- Eight of these plates, stacked in each of a circuit breaker's three poles, draw in the arc of a fault, split it and cool it. Faults reach 50 kA at 415 V.
- Datum: centre of the fixed contact; x across the pole, y toward the gas vent.
- Two insulating cheeks hold the stack. Their inner faces are at x = ±10.2 and they are 1.5 mm thick. Each plate has one slot per cheek, from y = -4.1 to 3.1 and 1.6 mm high, at 3.4 mm pitch.
- A contact arm 6 mm thick sweeps up through the stack on x = 0; its nose reaches y = 5.1.
- Room: y = -7.5 to 15.5; x = ±12.2, but only ±10.4 beyond y = 7.5.
- Gas must pass between the plates toward the vent.
- The plates may not work loose in a fault.
- 1,440,000 a year.

An arc is pulled toward magnetic steel, so the plate is stamped from DC01 steel and surrounds the arm's path on three sides. Zinc plating keeps off rust.

- **Notch.** It is 12 mm wide at the mouth and about 17 mm deep. It leaves about 1 mm on each side of the arm's nose, then narrows to a rounded end 5 mm beyond it. The arc is drawn into that end, away from the contacts.
- **Back.** About 4.3 mm of steel behind the notch joins the two legs.
- **Thickness.** 1.5 mm at 3.4 mm pitch leaves 1.9 mm between plates for the gas.
- **Tabs.** One 7 mm tab on each side passes through its cheek and is staked over by 0.5 mm at each end. The heads are only 0.3 mm high, so they stay inside the pocket.
- **Symmetry.** Both halves are alike, so a plate can be loaded either way up.

CAD program (CadQuery, mm):

```python
"""Arc plate. The centre of the fixed contact, the brief's datum, lies at x = 0, y = 42 here."""

import cadquery as cq

PLATE_T = 1.5
PLATE_Y = (35, 56.5)
TAB_Y = (38, 45)
CHUTE_X = 10.2
CHEEK_T = 1.5
STAKE_H, STAKE_LAP = 0.3, 0.5  # head of a staked tab


def mirrored(half):
    """The whole of an outline that is symmetric about x = 0."""
    return half + [(-x, y) for x, y in reversed(half)]


def tab(root, grip, v0, v1):
    """Corners of a tab that passes through a wall, as staked over it."""
    face, top = root + grip, root + grip + STAKE_H
    return [
        (root, v0),
        (face, v0),
        (face, v0 - STAKE_LAP),
        (top, v0 - STAKE_LAP),
        (top, v1 + STAKE_LAP),
        (face, v1 + STAKE_LAP),
        (face, v1),
        (root, v1),
    ]


corners = mirrored(
    [(6, PLATE_Y[0]), (CHUTE_X, PLATE_Y[0]), *tab(CHUTE_X, CHEEK_T, *TAB_Y), (CHUTE_X, PLATE_Y[1])]
) + [(-4, 47.5), (0, 53), (4, 47.5)]

result = (
    cq.Workplane("XY")
    .polyline(corners)
    .close()
    .extrude(PLATE_T)
    # outer corners
    .edges("|Z")
    .edges("<Y or >Y")
    .fillet(0.8)
    # sides of the notch
    .edges("|Z")
    .edges(cq.selectors.BoxSelector((-5, 47, 0), (5, 48, PLATE_T)))
    .fillet(3)
    # tip of the notch
    .edges("|Z")
    .edges(cq.selectors.NearestToPointSelector((0, 53, PLATE_T / 2)))
    .fillet(1.2)
)
```
